This piece is the bottom end of a light garden stake that carries a small wind wheel. The buyer fits it by hand and pushes the stake into a bed or pot.

Measured up from the tip, on the stake's axis:
- A rigid plastic tube, 7 ± 0.04 mm outside and 3 mm inside, stands with its square end at 17 mm.
- The tube pushes down with up to 100 N at planting.
- A gust pulls sideways with 3.6 N at 317 mm.
- The soil holds the point and some 50 mm of the tube above it, so its surface is at about 89 mm.

The joint must be tight with every tube, go together without tools, and stay on when the stake is pulled out of the soil. It lives in wet earth for a season. We need 500,000 a year.

Wet soil and half a million pieces suggest polypropylene, injection moulded over one core.

The socket is 22 mm deep, so the point ends 39 mm above its tip. A round bore tight enough to grip would have to stretch and would take several hundred newtons to seat. I use three flats, 0.1 mm tight across the tube, with clear lobes between them, so the 9.2 mm body only bends. A tapered mouth, 7.6 mm wide, guides the tube in.

The planting push lands on a ledge where the bore narrows to 6 mm. The tube overlaps it by 0.5 mm all round, about 10 mm², so 100 N gives roughly 10 MPa, which PP carries.

Below the ledge the core carries on into the nose and stops 1.5 mm from the tip. That keeps the wall near 1.5 mm.

The gust's moment at the soil's surface is 3.6 × 228 = 821 N·mm. Even if all of it reached the thin section at the lobes, it would put 19 MPa there. That is under PP's yield of some 30 MPa, but still needs a test.

The model, in CadQuery:

```python
"""Ground point."""

import math
import cadquery as cq

WALL, DRAFT = 1.5, 0.6
TUBE_D = 7
SOCKET_D = 9.2  # outside of the point
GRIP, GRIP_FLATS, GRIP_LOBE_R, GRIP_LEAD = 0.1, 3, 3.15, 3  # a socket: interference, flats, radius between them, lead-in
MOUTH_D, STOP_BORE = 7.6, 6  # at a socket's mouth and beyond its ledge
POINT_L, POINT_SOCKET = 39, 22
NOSE_L, NOSE_D, NOSE_R, NOSE_BLEND_R = 6, 3.5, 1.5, 10
SLOPE = math.tan(math.radians(DRAFT))
LOWER_TUBE_Z = POINT_L - POINT_SOCKET


def socket(depth, beyond):
    """The room for a tube's end, from the mouth at z = 0. Three parallel flats grip the tube, and the lobes between
    them stay clear of it, so the wall bends and need not stretch. A smaller bore goes on beyond the ledge."""
    grip, stop = (TUBE_D - GRIP) / 2, STOP_BORE / 2
    lobed = (
        cq.Workplane("XY")
        .transformed(rotate=(0, 0, 90))
        .polygon(GRIP_FLATS, 2 * grip / math.cos(math.pi / GRIP_FLATS))
        .extrude(depth)
        .edges("|Z")
        .fillet(GRIP_LOBE_R)
    )
    bore = (
        cq.Workplane("XZ")
        .polyline([(0, 0), (MOUTH_D / 2, 0), (grip - GRIP / 2, GRIP_LEAD), (stop, GRIP_LEAD), (stop, depth),
                   (stop - SLOPE * beyond, depth + beyond), (0, depth + beyond)])
        .close()
        .revolve(360, (0, 0, 0), (0, 1, 0))
    )
    return lobed.union(bore)


profile = (
    cq.Sketch()
    .polygon([(0, 0), (NOSE_D / 2, 0), (SOCKET_D / 2, NOSE_L), (SOCKET_D / 2, POINT_L), (0, POINT_L), (0, 0)])
    .vertices(cq.selectors.NearestToPointSelector((NOSE_D / 2, 0, 0)))
    .fillet(NOSE_R)
    .reset()
    .vertices(cq.selectors.NearestToPointSelector((SOCKET_D / 2, NOSE_L, 0)))
    .fillet(NOSE_BLEND_R)
    .reset()
)
hollow = LOWER_TUBE_Z - NOSE_L
cored_nose = cq.Solid.makeCone(NOSE_D / 4, STOP_BORE / 2 - SLOPE * hollow, NOSE_L - WALL, pnt=cq.Vector(0, 0, WALL))

point = (
    cq.Workplane("XZ")
    .placeSketch(profile)
    .revolve(360, (0, 0, 0), (0, 1, 0))
    .cut(socket(POINT_SOCKET, hollow).rotate((0, 0, 0), (1, 0, 0), 180).translate((0, 0, POINT_L)))
    .cut(cq.Workplane(obj=cored_nose))
)

result = point
```
